Two side gauges of a paper stacking machine travel along the top of a 2,834 mm beam, which is machined in two clampings. This part seats their rails and rack on the right half, from mid-beam (x = 0) to x = 1,417 mm.

Across the beam, measured from midway between the rails:
- Rails, 23 mm wide, at −53 and +53. M6 screws from x = 30 at 60 mm pitch, 23 for each rail, reaching 12 mm into this part.
- Rack at +19. Twelve M6 screws from x = 60 at 120 mm pitch, reaching 11 mm.
- Switch target at −15. Two M5 screws at x = 1,340 and 1,362, reaching 8 mm.

A 70 kg gauge overhangs to the front and pushes along the rack with up to 2.2 kN. Both rails need one common plane. 100 a year.

Both rails and the rack share one wide strip, so a single facing cut puts them in one plane. Separate strips would each need setting to the others.

The rails' outer edges lie 64.5 mm from the middle. A 140 mm bar leaves 5.5 mm beyond them. Its finished thickness of 14 mm takes the longest screw reach, 12 mm, with two diameters of M6 thread.

The strip ends at mid-beam because the beam is machined in two clampings; each half then belongs wholly to one of them.

It is S235 flat bar, at least 15 mm thick so that facing can bring it down to 14 mm, sawn to 1,417 mm and welded to the beam. Facing, drilling and tapping follow, after the welds have done their pulling. There are 46 rail threads, 12 for the rack and two M5 threads for the switch target. All run right through the strip. The beam's 12 mm wall closes them below, so the tap drills go on 5 mm into it: the drill's point and the tap's lead need more than the 2 mm left under the longest screws.

The model, in build123d:

```python
"""Right rail seat."""

from build123d import *

SIDES = (-1, 1)


def row(first, pitch, count):
    return [first + k * pitch for k in range(count)]


def centred(pitch, count, middle=0):
    return row(middle - pitch * (count - 1) / 2, pitch, count)


def grid(xs, ys):
    return [(x, y) for x in xs for y in ys]


def pair(apart, middle=0):
    return centred(apart, 2, middle)


PITCH = {3: 0.5, 4: 0.7, 5: 0.8, 6: 1, 8: 1.25, 10: 1.5, 12: 1.75, 16: 2}
TAP_DRILL = {3: 2.5, 4: 3.3, 5: 4.2, 6: 5, 8: 6.8, 10: 8.5, 12: 10.2, 16: 14}
RAIL = {35: (34, 29, 25, 80, 9, 14, 12), 25: (23, 22, 16.6, 60, 7, 11, 9), 20: (20, 17.5, 14.6, 60, 6, 9.5, 8.5)}
SMALL_BUFFER = 20
OVERRUN = 10
BEAM_L = 2850
END_CAP_T = 8
TUBE_L = BEAM_L - 2 * END_CAP_T
MODULE = 2
GAUGE_TEETH = 20
RACK_HOLE_Y = 8
SEAT_W, SEAT_T, SEAT_Y = 140, 14, -157
GAUGE_RAIL_Y = (-210, -104)
GAUGE_RAIL_HOLES = 46
GAUGE_HOLE_X = centred(RAIL[25][3], GAUGE_RAIL_HOLES)
GAUGE_RACK = 24
GAUGE_RACK_Y = -130
GAUGE_RACK_HOLES = centred(120, 24)
GAUGE_DRIVE_Y = GAUGE_RACK_Y - GAUGE_RACK + MODULE - MODULE * GAUGE_TEETH / 2
TRUCK_X = 345
TRUCK_W = 240
GAUGE_SWITCH_X = 64
GAUGE_OUT = TUBE_L / 2 - SMALL_BUFFER - TRUCK_X - TRUCK_W / 2
GAUGE_DOG_L = 40
GAUGE_DOG_SCREWS = pair(22)
GAUGE_DOG_X = [s * (TRUCK_X + GAUGE_OUT + GAUGE_DOG_L / 2 - OVERRUN) + GAUGE_SWITCH_X for s in SIDES]
GAUGE_DOG_HOLES = [(x + dx, GAUGE_DRIVE_Y) for x, dx in grid(GAUGE_DOG_X, GAUGE_DOG_SCREWS)]


def on(z, points, less=(0, 0)):
    return [Pos(x - less[0], y - less[1], z) for x, y in points]


def slab(x0, x1, y0, y1, z0, z1, mode=Mode.ADD):
    with Locations(((x0 + x1) / 2, (y0 + y1) / 2, (z0 + z1) / 2)):
        Box(abs(x1 - x0), abs(y1 - y0), abs(z1 - z0), mode=mode)


def drill(d, places, depth=None):
    with Locations(*places):
        Hole(d / 2, depth)


def tap(m, places, depth=None):
    """A thread right through, or blind with its tap drill three pitches deeper."""
    drill(m, places, depth)
    if depth:
        drill(TAP_DRILL[m], places, depth + 3 * PITCH[m])


side = 1

with BuildPart() as strip:  # the beam is longer than the machine's travel: a length for each of its two clampings
    slab(0, side * TUBE_L / 2, -SEAT_W / 2, SEAT_W / 2, 0, SEAT_T)
    holes = grid(GAUGE_HOLE_X, GAUGE_RAIL_Y) + grid(GAUGE_RACK_HOLES, [GAUGE_RACK_Y - RACK_HOLE_Y])
    for m, points in (6, holes), (5, GAUGE_DOG_HOLES):
        tap(m, on(SEAT_T, [(x, y) for x, y in points if x * side > 0], (0, SEAT_Y)))

result = strip.part
```
